- Fixes a steel disc to the upright hip rod of a walking toy robot, and carries the robot's weight at that hip.
- Rod: 3.8 mm diameter, plain.
- Disc: 0.76 mm thick, with a 6 mm centre hole; the joint to it is permanent.
- Datum: the disc's upper face. A fixed steel strip lies 8.6 mm above it and rests on this part, which turns ±25° against it.
- Below the disc there is only 0.5 mm to the next strip.
- The rod is clamped by an M3.5 slotted screw, 5 mm long with a 6 mm head, reached from the side and removable.
- Load: 2.5 N of thrust; 0.06 N m in walking, up to about 0.66 N m with the foot blocked.
- No added lead, as children handle it.
- 8,000 a year.

At 8,000 a year the tools for cold forming would not pay, so this small round sleeve is turned from bar. C10C is soft enough to stake well and has no lead added. The part is then cross-tapped, zinc plated and staked in the disc.

The body is 8.5 mm long, so its flat end meets the strip above with 0.1 mm of play and takes the thrust directly. A 4 mm bore slides over the rod. The 7.8 mm outside diameter leaves a 1.9 mm wall, about three turns of M3.5 thread.

The tapped hole sits 3.5 mm from the free end. There the screw's 6 mm head clears the strip by 0.6 mm and the disc by 2 mm.

A 6 mm spigot passes through the disc and is spread to a 6.8 mm lip. The lip is 0.4 mm high, to stay inside the 0.5 mm gap. A smooth spigot would leave the torque to friction: 0.66 N m is 220 N at its 3 mm radius. So a straight knurl of 32 teeth is rolled on it, 6.2 mm over the crests, and bites 0.1 mm deep into the disc's 6 mm hole. Through the disc's 0.76 mm the teeth have 2.4 mm² to push on, so 220 N presses with about 90 N/mm², which soft sheet steel bears without yielding. Whether one screw on a plain rod holds 0.66 N m is to be tested.

The part in CadQuery (millimetres):

```python
"""Hub."""

import math

import cadquery as cq

SHEET = 0.76  # 22 gauge
COLLAR_D = 7.8
COLLAR_BORE = 4
CHAMFER = 0.3
THREAD = 3.5
HUB_L = 8.5
HUB_SCREW = 3.5
SPIGOT_D, LIP_D, LIP_H = 6.2, 6.8, 0.4  # the spigot over its knurl, which bites into the disc's 6 mm hole
KNURL_TEETH, KNURL_GROOVE = 32, 0.35  # the flank of a square groove between two teeth


def staked(sheet):
    return [(SPIGOT_D / 2, 0), (SPIGOT_D / 2, -sheet), (LIP_D / 2, -sheet), (LIP_D / 2, -sheet - LIP_H), (COLLAR_BORE / 2, -sheet - LIP_H)]


length = HUB_L
tail = staked(SHEET)

bore, outer = COLLAR_BORE / 2, COLLAR_D / 2
body = (
    cq.Workplane("XZ")
    .polyline([*tail[::-1], (outer, 0), (outer, length - CHAMFER), (outer - CHAMFER, length),
               (bore + CHAMFER, length), (bore, length - CHAMFER)])
    .close()
    .revolve(360, (0, 0, 0), (0, 1, 0))
)
screw = cq.Workplane("YZ").center(0, length - HUB_SCREW).circle(THREAD / 2).extrude(COLLAR_D)
knurl = (  # the knurl, as deep as the disc is thick
    cq.Workplane("XY")
    .polarArray(SPIGOT_D / 2, 0, 360, KNURL_TEETH)
    .polygon(4, KNURL_GROOVE * math.sqrt(2))
    .extrude(-SHEET)
)

result = body.cut(screw).cut(knurl)
```
